Please design the top of the steel cassette in which a 1,600 A air circuit breaker racks in and out. When the breaker clears a fault, hot gas shoots up from its three arc chutes and must get away upward.

Datum: x from the cassette's middle, y rearward from the frame's front, z from the cassette's underside.

- Chutes: at x -85, 0 and 85, their plate stacks centred on y 160.5. Each blows out through 13 slots of 46 x 4 at z 378, which span y 123.5 to 211.5.
- Breaker: 246 wide, its top at z 384. It leaves toward the front.
- Side plates: inner faces at x ±149.5, upper edges at z 370. They carry the hood.
- Insulating back wall: front face at y 245, with screw bosses at x ±110, z 368. The screws come from inside.
- Above: a shelf whose lip hangs down to z 491.

One per switchboard, 200 a year.

Gas has to leave upward, and the breaker has to leave forward. That gives a tray turned upside down with no front flange. A front flange as deep as the others would hang down to z 340 and bar the breaker, whose top is at z 384.

I bend it from 3 mm galvanised steel, with its top at z 420. The other three flanges are 80 deep. At the sides this laps the side plates by 30 mm for spot welds. At the rear it reaches past the back wall's screws, which pass through two 6.5 holes 52 mm below the top.

Over each chute I cut a window of 56 x 100. The chute's slots add up to 13 x 46 x 4 = 2,392 mm². The window has about 5,500, so the hood doesn't throttle the gas. The rearmost slot reaches 1 mm behind the window, but the sheet is 39 mm above it, which leaves the gas room to spread. Strips 29 mm wide remain between the windows and tie the front of the sheet to the rear.

CAD program (CadQuery, mm):

```python
"""Cassette hood. The arcs' gas leaves through its windows.
Here z = 0 is the hood's top, which lies at z 420 in the brief; x and y are the brief's."""

import cadquery as cq

CLEAR = 6.5
POLE_X = (-85, 0, 85)
PLATE = 3  # sheet of the cassette and the breaker
CASSETTE_IN = 146.5
CASSETTE_Y = (15, 245)
CASSETTE_RIM = 80
REAR_WALL_SCREWS = [(x, z) for x in (-110, 110) for z in (52, 368)]
SPLITTER_Y = 160.5

BEND = 2 * PLATE  # outside radius of the bends, the inside radius is PLATE
RELIEF = 0.2  # from a flange's edge to the inner face of the next flange
side = CASSETTE_IN + PLATE
front, rear = CASSETTE_Y

# Floor with the two side flanges
hood = (
    cq.Workplane("XZ", origin=(0, rear - BEND, 0))
    .moveTo(-side, -CASSETTE_RIM)
    .lineTo(-side, -BEND)
    .tangentArcPoint((BEND, BEND))
    .lineTo(side - BEND, 0)
    .tangentArcPoint((BEND, -BEND))
    .lineTo(side, -CASSETTE_RIM)
    .lineTo(CASSETTE_IN, -CASSETTE_RIM)
    .lineTo(CASSETTE_IN, -BEND)
    .tangentArcPoint((-PLATE, PLATE))
    .lineTo(-side + BEND, -PLATE)
    .tangentArcPoint((-PLATE, -PLATE))
    .lineTo(-CASSETTE_IN, -CASSETTE_RIM)
    .close()
    .extrude(rear - BEND - front)
)

# Floor with the rear flange
rear_fold = (
    cq.Workplane("YZ")
    .moveTo(front, 0)
    .lineTo(rear - BEND, 0)
    .tangentArcPoint((BEND, -BEND))
    .lineTo(rear, -CASSETTE_RIM)
    .lineTo(rear - PLATE, -CASSETTE_RIM)
    .lineTo(rear - PLATE, -BEND)
    .tangentArcPoint((-PLATE, PLATE))
    .lineTo(front, -PLATE)
    .close()
    .extrude(side - BEND, both=True)
)
hood = hood.union(rear_fold)

# Below the relieved corners the flanges close up to a small gap
flange_height = CASSETTE_RIM - BEND
for x in (-side, CASSETTE_IN):
    hood = hood.union(
        cq.Workplane(origin=(x, front, -CASSETTE_RIM)).box(
            PLATE, rear - PLATE - RELIEF - front, flange_height, centered=False
        )
    )
hood = hood.union(
    cq.Workplane(origin=(0, rear - PLATE, -CASSETTE_RIM)).box(
        2 * (CASSETTE_IN - RELIEF), PLATE, flange_height, centered=(True, False, False)
    )
)

# Screw holes in the rear flange
screws = (
    cq.Workplane("XZ", origin=(0, rear, 0))
    .pushPoints([(x, -z) for x, z in REAR_WALL_SCREWS[::2]])
    .circle(CLEAR / 2)
    .extrude(PLATE)
)

# Windows, one for each pole
windows = (
    cq.Workplane(origin=(0, 0, -PLATE))
    .pushPoints([(x, SPLITTER_Y) for x in POLE_X])
    .rect(56, 100)
    .extrude(PLATE)
    .edges("|Z")
    .fillet(8)
)

result = hood.cut(screws).cut(windows)
```
